Between a robot's hollow flange and its overload coupling we need a spacer that lets the tool's hoses out sideways.

Datum: flange face and axis; angles seen from the tool.

- Flange: 70 mm h8 outside, 46 mm bore, four M5 threads, 10 mm deep, on a 60 mm circle from 45°, and a 5 mm pin, 30 mm out at 90°, which stands 6 mm proud of the face. A cap that doesn't turn surrounds it, with its front 5 mm behind the flange face.
- Coupling, at +32 mm: spigot 24 mm wide and 3 mm long; five M5 x 16 screws come from its side, 32 mm out, at 15°, 90°, 165°, 200° and 340°, with 11 mm of each beyond its back.
- Hoses leave at 270° through an oval grommet, 30 x 18 mm.

The coupling lets go at 50 N m. Keep it light, since it counts as payload. 3,000 a year, in coolant mist.

Every gram here comes off the payload, so I choose aluminium 6061-T6. The shape is round but for one window, so it is turned from bar, then drilled from both ends and milled once.

It is 78 mm across and 36 mm long. A socket 4 mm deep slips over the flange and centres the tool, and stays 1 mm clear of the fixed cap. The 46 mm bore continues the flange's, so the hoses meet no step. At the front it narrows to 24 mm for the coupling's spigot.

The hose window, 30 x 18 mm, is cut through the wall at 270°, between the screws of both patterns.

The flange screws go in from the front, with their heads sunk deep and 8 mm of metal under them. At 50 N m each sees 4 × 50 / (4 × 0.06) = 830 N. The coupling's M5 threads are 13 mm long, so its screws hold over 11 mm, more than two diameters, as aluminium needs. Tumbling takes the edges off.

The part in CadQuery (millimetres):

```python
"""Tool adapter.

The part stands with its socket's rim on z = 0 and the flange face on z = 4; z points to the coupling, x to 0 degrees and y to 90.
FLANGE_OUT, ADAPTER_START, ADAPTER_END, HOSE_WINDOW and the screws' seats are levels along the robot's last axis, on which the flange face is at 100.
"""

import math
import cadquery as cq

FLANGE_OUT = 100


def polar(radius, angle):
    return radius * math.cos(math.radians(angle)), radius * math.sin(math.radians(angle))


PITCH = 0.8
TAP_DRILL = 4.2
CLEARANCE = 5.5
COUNTERBORE = 9.5
DRILL_POINT = 0.18  # a 140 degree point, in diameters


def blind_hole(top, end, floor, d, core):
    """The solid of a blind hole: d wide from top to end, then core wide to the floor and its drill point."""
    tip = floor + math.copysign(core * DRILL_POINT, floor - top)
    return (
        cq.Workplane("XZ")
        .polyline([(0, top), (d / 2, top), (d / 2, end), (core / 2, end), (core / 2, floor), (0, tip)])
        .close()
        .revolve(360, (0, 0), (0, 1))
    )


EDGE_BREAK = 0.4
PILOT_PLAY = 0.04
FLANGE_SEAL = (70, 78, 5)
ADAPTER_END = 132
FLANGE_SEAT, FLANGE_DOWEL = FLANGE_OUT + 8, (0, 30)
CHANGER_SCREWS = [polar(32, angle) for angle in (15, 90, 165, 200, 340)]
CHANGER_THREAD = 13

WRIST_BORE = 46
ADAPTER_BORE = 24
WINDOW_SIZE = (15, 9, 7)
ADAPTER_START, HOSE_WINDOW = FLANGE_OUT - 4, 114
ADAPTER_LENGTH = ADAPTER_END - ADAPTER_START

outside = FLANGE_SEAL[1] / 2
socket = (FLANGE_SEAL[0] + PILOT_PLAY) / 2
wrist = WRIST_BORE / 2
bore = ADAPTER_BORE / 2
section = [
    (outside - EDGE_BREAK, 0),
    (outside, EDGE_BREAK),
    (outside, ADAPTER_LENGTH - EDGE_BREAK),
    (outside - EDGE_BREAK, ADAPTER_LENGTH),
    (bore + EDGE_BREAK, ADAPTER_LENGTH),
    (bore, ADAPTER_LENGTH - EDGE_BREAK),
    (bore, ADAPTER_LENGTH - 4 + EDGE_BREAK),
    (bore + EDGE_BREAK, ADAPTER_LENGTH - 4),
    (wrist, ADAPTER_LENGTH - 4),
    (wrist, 4 + EDGE_BREAK),
    (wrist + EDGE_BREAK, 4),
    (socket, 4),
    (socket, EDGE_BREAK),
    (socket + EDGE_BREAK, 0),
]
piece = cq.Workplane("XZ").polyline(section).close().revolve(360, (0, 0), (0, 1))

# Clearance holes for the flange screws, counterbored from the coupling's side
piece = (
    piece.copyWorkplane(cq.Workplane("XY", origin=(0, 0, ADAPTER_LENGTH)))
    .polarArray(30, 45, 360, 4)
    .cboreHole(CLEARANCE, COUNTERBORE, ADAPTER_END - FLANGE_SEAT)
)

# Blind threads for the changer's screws
thread_end = ADAPTER_LENGTH - CHANGER_THREAD
thread = blind_hole(ADAPTER_LENGTH, thread_end, thread_end - 3 * PITCH, 5, TAP_DRILL)
for x, y in CHANGER_SCREWS:
    piece = piece.cut(thread.translate((x, y, 0)))

# Reamed dowel hole in the flange face
dowel = blind_hole(4, 4 + 6.5, 4 + 7.5, 5, 4.8)
piece = piece.cut(dowel.translate((*FLANGE_DOWEL, 0)))

# Hose window
half_width, half_height, corner = WINDOW_SIZE
window = (
    cq.Workplane("XZ", origin=(0, -15, HOSE_WINDOW - ADAPTER_START))
    .rect(2 * half_width, 2 * half_height)
    .extrude(outside - 15 + 1)
    .edges("|Y")
    .fillet(corner)
)
result = piece.cut(window)
```
